A robot's upper arm hangs between two side members, front and rear, and one design should serve as both. Origin: shoulder axis, on the member's inner face; x down the arm, z away from the arm's middle.

At the shoulder the front one bolts to a drive with a 12 mm spigot, 2 high, and eight M3 threads on a 26 mm circle. The rear one bolts to a pivot with the same spigot and every second thread. A 36 mm washer lies under the screw heads.

At the elbow is a block whose face is at z -24, with M3 threads at x 163.4 and 180.6. The screw heads there must lie flush.

The front member alone passes on the drive's peak torque of 21 N m, in its own plane. It is hidden under a cover. 240 a year; keep it light, since the shoulder lifts it.

The two ends are flat faces 24 mm apart in height, which suits one strip of sheet with two bends. I choose 3 mm 5052 aluminium because it folds without cracking and is light.

The shoulder end is a 38 mm disc, which supports the whole washer. The shank is 30 mm wide. At 21 N m it sees about 47 MPa in bending, and the narrowing end, 24 mm wide across the upper elbow hole, about 73 MPa. Between the bends the slope also turns a quarter of the torque, 5.3 N m, into twist; even with no help from the rear member, bending and twist together stay under 120 MPa there. In temper H32 the sheet yields at 160 MPa or more, so it holds, with a third in hand at the worst.

The bends are about 15° each, with an inside radius of 3.75 mm. Folding would shift holes cut beforehand, so the 12 mm pilot is reamed and the screw holes are drilled afterwards. All eight holes are there in every piece, so the same link fits drive and pivot. The elbow holes are countersunk, and the end narrows to 14 mm.

CAD program (FreeCAD, mm):

```python
"""Arm link. One of the upper arm's two cranked sides; z = 0 is its inner face at the shoulder."""

import math
import FreeCAD as App
import Part
from FreeCAD import Vector

SHOULDER_X = 186
SHOULDER_Z = 1299
ARM_X = 246
ELBOW_Z = 1094
Z = Vector(0, 0, 1)
CLEAR = {2: 2.4, 2.5: 2.9, 3: 3.4, 4: 4.5, 5: 5.5, 6: 6.6, 8: 9}  # ISO 273 clearance holes
SINK = 2.24  # ISO 10642 head, in diameters


def pattern(pcd, count, start=0):
    return [(pcd / 2 * math.cos(a), pcd / 2 * math.sin(a)) for k in range(count) for a in [math.radians(start + 360 * k / count)]]


def rod(at, way, d, length):
    return Part.makeCylinder(d / 2, length, at, way)


def drill(shape, spots, way, d, depth):
    return shape.cut([rod(at, way, d, depth) for at in spots])


def sink(shape, spots, way, m, depth):
    """Countersunk clearance holes."""
    shape = drill(shape, spots, way, CLEAR[m], depth)
    return shape.cut([Part.makeCone(SINK * m / 2, m / 2, (SINK - 1) * m / 2, at, way) for at in spots])


def on_z(points, z):
    return [Vector(x, y, z) for x, y in points]


def bend_radius(thickness):
    return thickness * (1 if thickness < 3 else 1.25)


def strip_side(path, radius, offset):
    """Edges and end points of the line that runs beside the path, with its bends rounded."""
    path = [Vector(x, 0, z) for x, z in path]
    ways = [(b - a).normalize() for a, b in zip(path, path[1:])]
    normals = [Vector(-w.z, 0, w.x) for w in ways]
    start = last = path[0] + normals[0] * offset
    edges = []
    for i in range(1, len(path) - 1):
        u, v = ways[i - 1], ways[i]
        turn = 1 if u.x * v.z - u.z * v.x > 0 else -1
        setback = radius * math.tan(u.getAngle(v) / 2)
        centre = path[i] - u * setback + normals[i - 1] * (turn * radius)
        a = path[i] - u * setback + normals[i - 1] * offset
        middle = centre + (path[i] - centre).normalize() * (radius - turn * offset)
        b = path[i] + v * setback + normals[i] * offset
        edges += [Part.LineSegment(last, a).toShape(), Part.Arc(a, middle, b).toShape()]
        last = b
    end = path[-1] + normals[-1] * offset
    edges.append(Part.LineSegment(last, end).toShape())
    return edges, start, end


def strip(path, thickness, width):
    """Sheet bent about y along the points (x, z) of its middle."""
    radius = bend_radius(thickness) + thickness / 2
    upper, upper_start, upper_end = strip_side(path, radius, thickness / 2)
    lower, lower_start, lower_end = strip_side(path, radius, -thickness / 2)
    ends = [Part.LineSegment(upper_start, lower_start).toShape(), Part.LineSegment(upper_end, lower_end).toShape()]
    section = Part.Face(Part.Wire(Part.sortEdges(upper + lower + ends)[0]))
    return section.translated(Vector(0, -width / 2, 0)).extrude(Vector(0, width, 0))


ARM = dict(output_pcd=26, output_count=8, output_m=3, spigot_d=12)
ELBOW_SIDE = 42
ROLL_FACE, LINK_T, LINK_W, LINK_R = 42, 3, 30, 19  # the roll drive's output lies this far in front of the shoulder's middle
BLOCK, BLOCK_HOLES = (32, 36, 38), (16, 32)  # the elbow block, and how high the links' screws sit in it
BLOCK_Z = ELBOW_Z + ELBOW_SIDE / 2
LINK_WAY = Vector(ARM_X - SHOULDER_X, 0, BLOCK_Z + BLOCK_HOLES[1] - SHOULDER_Z)  # from the shoulder to the link's upper screw
LINK_SPREAD = (BLOCK_HOLES[1] - BLOCK_HOLES[0]) * LINK_WAY.x / -LINK_WAY.z
LINK_HOLES = (LINK_WAY.Length, LINK_WAY.Length + math.hypot(BLOCK_HOLES[1] - BLOCK_HOLES[0], LINK_SPREAD))


def link_path():
    """Middle of the sheet, 1 mm past the plan at both ends."""
    drop, t = BLOCK[1] / 2 - ROLL_FACE, LINK_T / 2
    return [(-LINK_R - 1, t), (48, t), (LINK_HOLES[0] - 24, drop + t), (LINK_HOLES[1] + 7 + 1, drop + t)]


link = strip(link_path(), LINK_T, 2 * LINK_R + 2)

# Plan: a round head that runs into the tapered arm
neck = math.sqrt(LINK_R ** 2 - (LINK_W / 2) ** 2)
sides = Part.makePolygon(on_z([(neck, -LINK_W / 2), (LINK_HOLES[0] - 14, -LINK_W / 2), (LINK_HOLES[1] + 7, -7),
                               (LINK_HOLES[1] + 7, 7), (LINK_HOLES[0] - 14, LINK_W / 2), (neck, LINK_W / 2)], -50))
head = Part.Arc(Vector(neck, LINK_W / 2, -50), Vector(-LINK_R, 0, -50), Vector(neck, -LINK_W / 2, -50)).toShape()
plan = Part.Face(Part.Wire(sides.Edges + [head]))
link = link.common(plan.extrude(Vector(0, 0, 100)))

link = drill(link, [Vector(0, 0, 0)], Z, ARM["spigot_d"], LINK_T)
link = drill(link, on_z(pattern(ARM["output_pcd"], ARM["output_count"]), 0), Z, CLEAR[ARM["output_m"]], LINK_T)
link = sink(link, [Vector(x, 0, link_path()[-1][1] + LINK_T / 2) for x in LINK_HOLES], Vector(0, 0, -1), 3, LINK_T)

result = link.removeSplitter()
Part.show(result)
```
